The top of a drone motor's rotor joins its magnet ring to the shaft and drives the propeller. Heights are from the motor's mounting face.

1. Shaft: a straight knurl from 29.7 to 32.7 and a 6.52 mm land from there to 34.6, above a 9.5 mm collar whose top is at 29.7.
2. Steel ring: 48 mm outside, 44.2 mm bore, upper end at 30.
3. Fourteen magnets inside the ring, 6.5 mm wide, from radius 20.8 outward, tops at 28. This part must space them evenly.
4. The stator, 41 mm across, ends at 28; its coils reach 31.7 out to radius 18.7. The rotor may sink by 0.38.
5. A propeller hub with a 6 mm bore is clamped on top by a nut and takes 1.09 N m either way without slipping.
6. Air must flow through to the coils.
7. Speed up to 21,840 rpm; 10,000 a year.

Concentricity matters most at this speed, so the shaft bore and the ring's spigot are turned in one holding from 6061-T6; windows, pockets and seat are milled, and the cap is anodised.

The 44.25 mm spigot is a 0.05 mm press fit in the ring, and it tightens as the motor warms, since aluminium grows more than steel. Fourteen pockets, 6.7 mm wide and 1.5 mm deep, leave fingers in its lower edge that space the magnets. Its 41.8 mm inside clears the stator by 0.4 mm all round.

The plate is 2.5 mm thick and starts at 32.5 mm, 0.8 mm above the coils. Five windows and five rim notches open it for air and leave ten arms, 2.5 mm wide. At 1.09 N m each arm passes only about 7 N at radius 15.

On top, V grooves 0.55 mm deep cross at 1.25 mm pitch over a 15.5 mm seat. The pyramids they leave bite into the hub.

CAD program (CadQuery, mm):

```python
"""Bell cap."""

from math import cos, hypot, radians, sin
import cadquery as cq

STACK_Z = 13
BELL_D = 48
RING_WALL = 1.9  # carries half a pole's flux at under 1.7 T
RING_BORE = BELL_D - 2 * RING_WALL
RING_TOP = 30
POLES = 14
MAGNET_W = 6.5  # with the grade, it sets the flux in the teeth and the speed constant
MAGNET_H = 15
MAGNET_TOP = STACK_Z + MAGNET_H
CAP_TOP = 35
PLATE = 2.5
PLATE_Z = CAP_TOP - PLATE
SKIRT_BORE = 41.8
SPIGOT_D = RING_BORE + 0.05  # press fit, which tightens with heat
FINGER_H = 1.5  # fingers space the magnets
FINGER_Z = MAGNET_TOP - FINGER_H
POCKET_W = MAGNET_W + 0.2
HUB_D = 13
HUB_Z = 29.7
HUB_BORE = 6.5
CAP_FILLET = 1
LEAD_IN = 0.3
SPOKES = 5
ARM_W = 2.5
NOTCH_ROOT = 14.75
NOTCH_R = 1.6
NOTCH_FLANK = 18  # degrees, each side
NOTCH_DEPTH = 2.7
WINDOW_IN = 9.65
WINDOW_OUT = 20.75
WINDOW_R = 1.7
BRIGHT_CHAMFER = 0.35
SEAT_D = 15.5
SEAT_TOP = CAP_TOP + 0.8
KNURL_PITCH = 1.25
KNURL_DEPTH = 0.55
KNURL_LINES = 13


def polar(radius, angle):
    return cq.Vector(radius * cos(radians(angle)), radius * sin(radians(angle)), 0)


def half_section(points):
    """The half section (radius, z) of a turned piece."""
    return cq.Workplane("XZ").polyline(points).close()


def notch_cutter():
    """One notch, open toward +x."""
    centre = cq.Vector(NOTCH_ROOT + NOTCH_R, 0, 0)
    heel = centre + polar(NOTCH_R, 90 + NOTCH_FLANK)
    mouth = heel + polar(BELL_D / 4, NOTCH_FLANK)
    return (
        cq.Workplane("XY", origin=(0, 0, CAP_TOP))
        .moveTo(heel.x, heel.y)
        .threePointArc((NOTCH_ROOT, 0), (heel.x, -heel.y))
        .lineTo(mouth.x, -mouth.y)
        .lineTo(mouth.x, mouth.y)
        .close()
        .extrude(-NOTCH_DEPTH)
    )


def window_cutter():
    """The window that follows the notch on +x; its sides are parallel to the notches' flanks."""
    half = 180 / SPOKES
    side = polar(NOTCH_ROOT + NOTCH_R, -half) + polar(NOTCH_R + ARM_W, 90 + NOTCH_FLANK - half)
    near, far = (side + polar(run, NOTCH_FLANK - half) for run in (-BELL_D / 4, BELL_D / 4))
    plane = cq.Workplane("XY", origin=(0, 0, CAP_TOP))
    ring = plane.circle(WINDOW_OUT).circle(WINDOW_IN).extrude(-NOTCH_DEPTH)
    return (
        plane.polyline([(near.x, near.y), (far.x, far.y), (far.x, -far.y), (near.x, -near.y)])
        .close()
        .extrude(-NOTCH_DEPTH)
        .rotate((0, 0, 0), (0, 0, 1), half)
        .intersect(ring)
        .edges("|Z")
        .fillet(WINDOW_R)
    )


section = half_section([
    (HUB_BORE / 2, HUB_Z + LEAD_IN), (HUB_BORE / 2 + LEAD_IN, HUB_Z), (HUB_D / 2, HUB_Z), (HUB_D / 2, PLATE_Z),
    (SKIRT_BORE / 2, PLATE_Z), (SKIRT_BORE / 2, FINGER_Z), (SPIGOT_D / 2 - LEAD_IN, FINGER_Z),
    (SPIGOT_D / 2, FINGER_Z + 2 * LEAD_IN), (SPIGOT_D / 2, RING_TOP), (BELL_D / 2, RING_TOP), (BELL_D / 2, CAP_TOP),
    (SEAT_D / 2, CAP_TOP), (SEAT_D / 2, SEAT_TOP), (HUB_BORE / 2, SEAT_TOP)])
window, notch = window_cutter(), notch_cutter()

cap = section.revolve(360, (0, 0, 0), (0, 1, 0))
under_plate = cap.edges("%CIRCLE").filter(lambda e: abs(e.Center().z - PLATE_Z) < 1e-4)
cap = under_plate.sort(lambda e: e.radius())[0].fillet(CAP_FILLET)

# Cooling windows and rim notches
for i in range(SPOKES):
    angle = i * 360 / SPOKES
    cap = cap.cut(window.rotate((0, 0, 0), (0, 0, 1), angle))
    cap = cap.cut(notch.rotate((0, 0, 0), (0, 0, 1), angle))
top = cap.edges().filter(lambda e: abs(e.Center().z - CAP_TOP) < 1e-4)
cap = top.filter(
    lambda e: hypot(e.positionAt(0.5).x, e.positionAt(0.5).y) > (SEAT_D / 2 + WINDOW_IN) / 2
).chamfer(BRIGHT_CHAMFER)

# Pockets for the magnets' ends leave the fingers
pockets = (
    cq.Workplane("XY", origin=(0, 0, FINGER_Z))
    .polarArray((SKIRT_BORE + SPIGOT_D) / 4, 0, 360, POLES)
    .rect(SPIGOT_D - SKIRT_BORE, POCKET_W)
    .extrude(FINGER_H)
)
cap = cap.cut(pockets)

# Crossed V grooves leave the pyramids that grip the propeller
for plane in ("XZ", "YZ"):
    grooves = (
        cq.Workplane(plane, origin=(0, 0, SEAT_TOP))
        .rarray(KNURL_PITCH, KNURL_PITCH, KNURL_LINES, 1)
        .polygon(4, 2 * KNURL_DEPTH)
        .extrude(SEAT_D, both=True)
    )
    cap = cap.cut(grooves)

result = cap
```
